At each end of a robot's forearm, a servo bracket has to be carried so that the servo's axis crosses the forearm shaft's axis. I need the piece between shaft and servo bracket, four a year.

Use the shaft's end face and its axis as datum. The shaft ends in a flange 20 across with four tapped M3 holes on a 14 mm circle. The servo bracket is a 2 mm plate parallel to the shaft's axis; its outer side is 14.5 from that axis. The plate has an 8 mm hole with four M3 clearance holes on a 14 mm circle round it, centred 25 beyond the shaft's end face. Its near edge is 6 beyond that face. On both circles two holes lie in the plane of shaft and plate normal, and the other two on either side of it. Only two screws hold the plate: at the elbow the pair on either side, at the wrist the pair in that plane. Screw heads are 2.4 high.

The worst load is 0.93 N m, bending the joint in the plane of shaft and plate normal.

Two seats at right angles, 25 and 16.5 from a common corner, make a plain angle. It is 5052-H32 sheet, 2 mm thick, laser-cut, bent once and anodised black.

The long leg lies on the outside of the servo bracket's plate. Its outer face is therefore 14.5 + 2 = 16.5 from the shaft's axis, and that is where the short leg's hole pattern sits. Both legs carry the full pattern, an 8 mm hole and four of 3.4, so the part fits either end of the forearm.

The short leg and the screw heads on it take 2 + 2.4 = 4.4 of the 6 mm before the plate's edge, which leaves 1.6.

A width of 25 covers the 20 mm flange, and the ends are rounded to match. The short leg takes the full moment at the screw hole nearest the bend: 930 / (21.6 × 2² / 6) = 65 MPa, under half of yield.

The long leg is worse off at the elbow, where its two screws sit beside the 8 mm hole. A moment that opens the angle reaches them in full, on a width of 25 - 8 - 2 × 3.4 = 10.2: 930 / (10.2 × 2² / 6) = 137 MPa. That is 0.7 of the 193 MPa at which 5052-H32 yields, so it holds, but with less to spare.

CAD program (FreeCAD, mm):

```python
"""L bracket. The shaft's end face is x = 0, and x runs away from the shaft, whose axis lies at y = 0, z = 16.5. The long leg's outer face is z = 0."""

import math
import FreeCAD as App
import Part
from FreeCAD import Vector

M3_FREE = 3.4
PATTERN_BORE, PATTERN_R = 8, 7
T = 2
SERVO_HEIGHT = 14.5
U_W = 25
L_REACH = 25


def polar(r, angle):
    return r * math.cos(math.radians(angle)), r * math.sin(math.radians(angle))


PATTERN = [polar(PATTERN_R, 90 * k) for k in range(4)]


def horn_pattern(x, bore=PATTERN_BORE):
    """The cutters for a horn's holes, about (x, 0)."""
    holes = [Part.makeCylinder(bore / 2, T + 2, Vector(x, 0, -1))]
    for px, py in PATTERN:
        holes.append(Part.makeCylinder(M3_FREE / 2, T + 2, Vector(x + px, py, -1)))
    return holes


def heel(width, t):
    """The bend between the legs, with radius t inside and 2 * t outside."""
    y = -width / 2
    outer = 2 * t - 2 * t * math.sqrt(0.5)
    inner = 2 * t - t * math.sqrt(0.5)
    section = Part.Wire([
        Part.Arc(Vector(0, y, 2 * t), Vector(outer, y, outer), Vector(2 * t, y, 0)).toShape(),
        Part.makeLine(Vector(2 * t, y, 0), Vector(2 * t, y, t)),
        Part.Arc(Vector(2 * t, y, t), Vector(inner, y, inner), Vector(t, y, 2 * t)).toShape(),
        Part.makeLine(Vector(t, y, 2 * t), Vector(0, y, 2 * t)),
    ])
    return Part.Face(section).extrude(Vector(0, width, 0))


def tongue(width, reach, t):
    """A leg that runs along x from the bend, its far end round about the horn pattern at x = reach."""
    r = width / 2
    side = Part.makePolygon([Vector(reach, r, 0), Vector(2 * t, r, 0), Vector(2 * t, -r, 0), Vector(reach, -r, 0)])
    end = Part.Arc(Vector(reach, -r, 0), Vector(reach + r, 0, 0), Vector(reach, r, 0)).toShape()
    leg = Part.Face(Part.Wire(side.Edges + [end])).extrude(Vector(0, 0, t))
    return leg.cut(horn_pattern(reach))


L_DROP = SERVO_HEIGHT + T


def make_l_bracket():
    long_leg = tongue(U_W, L_REACH, T)
    # a half turn about the diagonal swaps x and z
    upright = tongue(U_W, L_DROP, T).rotated(Vector(0, 0, 0), Vector(1, 0, 1), 180)
    return heel(U_W, T).multiFuse([long_leg, upright]).removeSplitter()


result = make_l_bracket()
Part.show(result)
```
